Cameras, droppers and sensors of up to 10 kg bolt under a drone. This part carries them and passes their weight to the body. Datum: body centre, x across, y fore and aft.

- Above: four 10 mm spacers with M5 screws at (±70, ±110), holding the part 10 mm below the body's floor.
- Below: payloads need M5 threads at (±70, ±60), usable without reaching above the part.
- Connectors hang from the floor beyond x = ±105.
- Flight at twice normal weight: 200 N down.
- Hard landing: 750 N down, shared by the four threads.
- Rain and grit; payloads are changed often.

Keep it light: every gram comes off the payload. One per aircraft, 300 a year.

All eight points lie in two lines at x = ±70, so the plate is a frame with a 22 mm rail along each, cut by laser from 4 mm 6061 sheet. It measures 162 x 242 mm, and a 118 x 198 mm window removes metal that carries little.

Thread in sheet this thin would wear with frequent changes. Steel clinch nuts are pressed into 6.4 mm holes from above, where the 10 mm gap takes their bodies, and the payload pulls them into the sheet.

The nuts lie 50 mm from the spacers. At a nut hole 15.6 mm of rail is left, with a section modulus of 41.6 mm³. In flight, 50 N × 50 mm gives 60 MPa. In the hard landing, 188 N × 50 mm gives about 225 MPa if the spacers let the rail turn, below the alloy's yield near 275. It is half that if spacer and a stiff payload both hold it straight, but payloads change and not all are stiff. Sheet of 3.04 mm would save some 41 g, but at about 390 MPa it would miss the hard landing by about 40%. A drop test must still confirm the 4 mm plate.

The model, in CadQuery:

```python
"""Payload plate."""

import cadquery as cq

CLEAR = {2.5: 2.9, 3: 3.4, 4: 4.5, 5: 5.5}
POSTS = [(x, y) for x in (-70, 70) for y in (-110, 110)]
PAYLOAD_HOLES = [(x, y) for x in (-70, 70) for y in (-60, 60)]
PAYLOAD_T = 4  # 3 mm would yield in a hard landing
PAYLOAD_RAIL = 22
CLINCH = {4: (5.4, 7.9), 5: (6.4, 8.7)}  # self-clinching nuts: hole and body


def payload_blank():
    width, length = (2 * reach + PAYLOAD_RAIL for reach in POSTS[-1])
    window = (
        cq.Workplane("XY")
        .rect(width - 2 * PAYLOAD_RAIL, length - 2 * PAYLOAD_RAIL)
        .extrude(PAYLOAD_T)
        .edges("|Z")
        .fillet(20)
    )
    return (
        cq.Workplane("XY")
        .rect(width, length)
        .extrude(PAYLOAD_T)
        .edges("|Z")
        .fillet(10)
        .cut(window)
        .faces(">Z")
        .workplane(origin=(0, 0, 0))
        .pushPoints(POSTS)
        .hole(CLEAR[5])
    )


result = (
    payload_blank()
    .faces(">Z")
    .workplane(origin=(0, 0, 0))
    .pushPoints(PAYLOAD_HOLES)
    .hole(CLINCH[5][0])
)
```
